- Half of a counterweight on a robot's crank; it helps to balance forearm and load.
- Datum: the shoulder axis with the crank level, x along the crank, z up, depth outward from the crank's mounting face.
- It must give at least 730 N m about the shoulder.
- Mounting face: x 680 to 915, z -120 to -10 mm.
- Two M20 threads, 28 mm deep, at (730, -80) and (870, -80). Two 16 mm dowels at (705, -35) and (890, -35) stand out 20 mm, to carry the piece while it is screwed on.
- Room in its swing: x 590 to 1,030, z -210 to +230, depth 140 mm.
- A hard stop brakes it at up to 8 g.
- It is hoisted into place from above.
- 400 a year.

What counts is mass far out in little room. Steel is about a tenth denser than cast iron, so I cast the weight in steel and machine only the pad, the eyebolt's seat and the holes. Its volume of some 12.7 litres weighs about 100 kg. With its centre near 830 mm it gives 100 x 9.81 x 0.83 = 810 N m.

The block is 124 mm deep and tapers outward, so it draws from the sand without a core. Only a pad, 3 mm proud, touches the crank, which keeps the milled area small.

The screws' heads are sunk 40 mm. At 8 g the weight pulls with about 8 kN. Two M20 screws at 150 kN each hold 36 kN by friction of 0.12. The dowel holes are 16.5 mm, so the dowels only carry the piece until it is clamped. An M16 eyebolt thread lies nearly above the centre of gravity. The raw cast top slopes there by about 4 degrees along the crank: on it the eyebolt's collar, some 35 mm across, would bear on one edge and gape by over 2 mm at the other. So the thread opens in a level seat, 40 mm across and milled down to z = 189 mm, which is 1 to 5 mm into the casting, and is 32 mm deep below it.

The model, in build123d:

```python
"""Near weight."""

import math
from functools import cache
from types import SimpleNamespace as Sizes
from build123d import *

X, Y, Z = Vector(1, 0, 0), Vector(0, 1, 0), Vector(0, 0, 1)
DRAFT = 0.02  # of cast walls, from the parting: 1 in 50
PITCH = {4: 0.7, 5: 0.8, 6: 1, 8: 1.25, 10: 1.5, 12: 1.75, 16: 2, 20: 2.5}
CLEAR = {4: 4.5, 5: 5.5, 6: 6.6, 8: 9, 10: 11, 12: 13.5, 16: 17.5, 20: 22}
SINK = {5: 10, 6: 11, 8: 15, 10: 18, 12: 20, 16: 26, 20: 34}
CLAMP_HOLE = 6.6  # holds a large casting on the machine's table and is plugged afterwards


def at(x, y, z, up=Z):
    """A place whose own z points along up."""
    return Location(Plane((x, y, z), x_dir=Z if abs(up.X) > 0.5 else X, z_dir=up))


def lift(z):
    return Pos(0, 0, z)


def each(places):
    return [places] if isinstance(places, Location) else places


def turned_solid(points):
    """A solid about z through (radius, height) points."""
    return Solid.revolve(Face(Wire.make_polygon([(r, 0, z) for r, z in points])), 360, Axis.Z)


def boss(places, d, high, mode=Mode.ADD):
    add([p * Solid.make_cylinder(d / 2, high) for p in each(places)], mode=mode)


def drill(places, d, deep):
    boss([p * lift(-deep) for p in each(places)], d, deep, Mode.SUBTRACT)


def tapped(places, d, deep, pitch=None, spare=3):
    """A blind thread, with the tap drill's hole some pitches deeper."""
    pitch = pitch or PITCH[d]
    core, floor = round(d - pitch + 0.01, 1) / 2, -deep - spare * pitch
    tool = turned_solid([(0, 0), (d / 2, 0), (d / 2, -deep), (core, -deep), (core, floor), (0, floor)])
    add([p * tool for p in each(places)], mode=Mode.SUBTRACT)


def sunk(places, d, head_deep, deep):
    """A counterbored hole for a cap screw."""
    drill(places, SINK[d], head_deep)
    drill(places, CLEAR[d], deep)


def outline(corners):
    """A face through (u, v, corner radius) points."""
    points, marks = [Vector(u, v) for u, v, _ in corners], []
    for k, (point, (_, _, r)) in enumerate(zip(points, corners)):
        back, on = (points[k - 1] - point).normalized(), (points[(k + 1) % len(points)] - point).normalized()
        half = math.acos(back.dot(on)) / 2
        leg = r / math.tan(half)
        marks.append([point + back * leg, point + (back + on).normalized() * (r / math.sin(half) - r), point + on * leg] if r else [point])
    edges = []
    for mark, following in zip(marks, marks[1:] + marks[:1]):
        edges += [Edge.make_three_point_arc(*mark)] if len(mark) == 3 else []
        edges.append(Edge.make_line(mark[-1], following[0]))
    return Face(Wire(edges))


def inset(corners, wall):
    """The corners of an anticlockwise outline, moved inward by wall."""
    points, moved = [Vector(u, v) for u, v, _ in corners], []
    for k, (point, (_, _, r)) in enumerate(zip(points, corners)):
        before, after = (point - points[k - 1]).normalized(), (points[(k + 1) % len(points)] - point).normalized()
        inward = Z.cross(before + after) / (1 + before.dot(after))
        bulge = 1 if before.cross(after).Z > 0 else -1
        moved.append((point.X + inward.X * wall, point.Y + inward.Y * wall, r and max(r - bulge * wall, 4)))
    return moved


def lofted(sections, ruled=True):
    """A solid through (place, corners) sections."""
    return Solid.make_loft([(place * outline(corners)).outer_wire() for place, corners in sections], ruled)


def prism(place, corners, high):
    return place * Solid.extrude(outline(corners), Z * high)


def side(y):
    """The plane at y in which u is x and v is z; its own z points to the near side."""
    return at(0, y, 0, -Y)


def cast_boss(place, d, high):
    """A boss with draft, d across at its top."""
    add(place * Solid.make_cone(d / 2 + DRAFT * high, d / 2, high))


WEIGHT = Sizes(pad=62, thick=124, bolts=[(730, -80), (870, -80)], dowels=[(705, -35), (890, -35)], dowel_hole=16.5)
WEIGHT_INNER = [(655, -128, 25), (760, -184, 40), (945, -176, 50), (1002, -90, 50), (995, 205, 45), (715, 186, 30), (606, 85, 30), (612, -60, 25)]
WEIGHT_OUTER = [(732, -130, 25), (780, -168, 40), (925, -160, 50), (984, -80, 50), (972, 196, 40), (810, 186, 30), (730, 70, 30), (718, -45, 25)]


@cache
def weight_body():
    """The near half of the counterweight; its inner face lies at y = -3."""
    with BuildPart() as part:
        add(lofted([(side(-3), WEIGHT_INNER), (side(-45), inset(WEIGHT_INNER, 2)), (side(10 - WEIGHT.thick), WEIGHT_OUTER), (side(-WEIGHT.thick), inset(WEIGHT_OUTER, 10))]))
        cast_boss(side(-45) * Pos(*WEIGHT.bolts[0]), 68, WEIGHT.thick - 45)
        dent = [(670, 15, 20), (860, 45, 30), (925, 160, 25), (670, 160, 20)]
        add(lofted([(side(32 - WEIGHT.thick), inset(dent, 16)), (side(-WEIGHT.thick - 1), dent)]), mode=Mode.SUBTRACT)
    return part.part


WEIGHT_PAD = [(680, -120, 12), (915, -120, 12), (915, -10, 12), (680, -10, 12)]
WEIGHT_SCREWS = [side(-WEIGHT.thick) * Pos(u, v, 0) for u, v in WEIGHT.bolts]
WEIGHT_CLAMPS = [(710, 50), (870, 125), (950, -20)]
EYEBOLT = Pos(830, -40, 189)  # its level seat, below the sloping cast top


@cache
def weight_casting():
    with BuildPart() as part:
        add(weight_body())
        add(prism(side(0), WEIGHT_PAD, 4))
    return part.part


@cache
def make_near_weight():
    with BuildPart() as part:
        add(weight_casting())
        sunk(WEIGHT_SCREWS, 20, 40, WEIGHT.thick)
        drill([at(u, 0, v, Y) for u, v in WEIGHT.dowels], WEIGHT.dowel_hole, 24)
        boss(EYEBOLT, 40, 10, Mode.SUBTRACT)  # the collar lies flat here
        tapped(EYEBOLT, 16, 32)
        drill([side(-WEIGHT.thick) * Pos(u, v, 0) for u, v in WEIGHT_CLAMPS], CLAMP_HOLE, WEIGHT.thick)
    return part.part


result = make_near_weight()
```
